A camera carrier on an underwater vehicle turns between two hubs, one on each cheek. One hub is driven, the other runs on a plain pivot; one part should serve both. 80 a year, in sea water.

- Each cheek is flat and 38 mm wide, centred on the tilt axis. It takes two M4 screws at radius 12.5, opposite each other.
- The driven hub sits on a 10 mm shaft that also enters the cheek by 4 mm. A 3 mm cross pin joins them, square to the line of the screws. The other hub takes a pressed 10 mm pin.
- The driven hub carries a 5 mm stop pin, parallel to the axis at radius 14.5, 45° from the cross pin.
- Torque: 7 N m at most, also against the stop.
- The gearcase face is 8 mm from the cheek. A 0.5 mm washer lies against it, and nothing may touch. On the other side, the 18 mm flange of the pivot's bush is 7.2 mm from the cheek.

The 7.2 mm gap at the pivot decides the thickness. A 7 mm disc leaves 0.2 mm there and 0.5 mm beyond the washer on the driven side, and a 3 mm cross hole at mid-thickness keeps 2 mm of metal on each side.

The outside is 38 mm, the full width of the cheek. At radius 12.5 the two screws share 7 N m as 280 N each. Their heads are sunk 1 mm below the face, clear of the gearcase that they turn past. The stop pin meets 7 / 0.0145 = 483 N, and its reamed hole runs through the whole thickness to hold it square.

Both hubs get the same holes. On the pivot side the stop hole and the cross hole stay empty, which costs less than a second drawing and jig setting.

6061-T6 is turned, reamed to 10 mm and parted off, then drilled in a jig and left bright.

The part in CadQuery (millimetres):

```python
"""Tilt hub."""

import cadquery as cq

UNC = 9.525  # 3/8-16 UNC
CLEAR = {3: 3.4, 4: 4.5, 5: 5.5, 6: 6.6, UNC: 10.5}  # ISO 273 medium
SINK = 2.24  # ISO 10642 head, in diameters
LEAD = 0.5
PIN_D = 3
TILT_BEARING = (10, 19, 5)
TILT_HUB_D, TILT_HUB_T, TILT_HUB_SCREW_R, HUB_SUNK = 38, 7, 12.5, 1
STOP_D = 5
STOP_R = 14.5
STOP_ANGLE = 45

pin_hole = (
    cq.Workplane("YZ", origin=(0, 0, TILT_HUB_T / 2))
    .circle(PIN_D / 2)
    .extrude(TILT_HUB_D / 2, both=True)
)

hub = (
    cq.Workplane("XY")
    .circle(TILT_HUB_D / 2)
    .circle(TILT_BEARING[0] / 2)
    .extrude(TILT_HUB_T)
    .faces(">Z")
    .edges()
    .chamfer(LEAD)
    .faces(">Z")
    .workplane(origin=(0, 0, 0))
    .pushPoints([(0, TILT_HUB_SCREW_R), (0, -TILT_HUB_SCREW_R)])
    .cskHole(CLEAR[4], SINK * 4 + 2 * HUB_SUNK, 90)
    .cut(pin_hole)
    .faces(">Z")
    .workplane(origin=(0, 0, 0))
    .polarArray(STOP_R, STOP_ANGLE, 360, 1)
    .hole(STOP_D)
)

result = hub
```
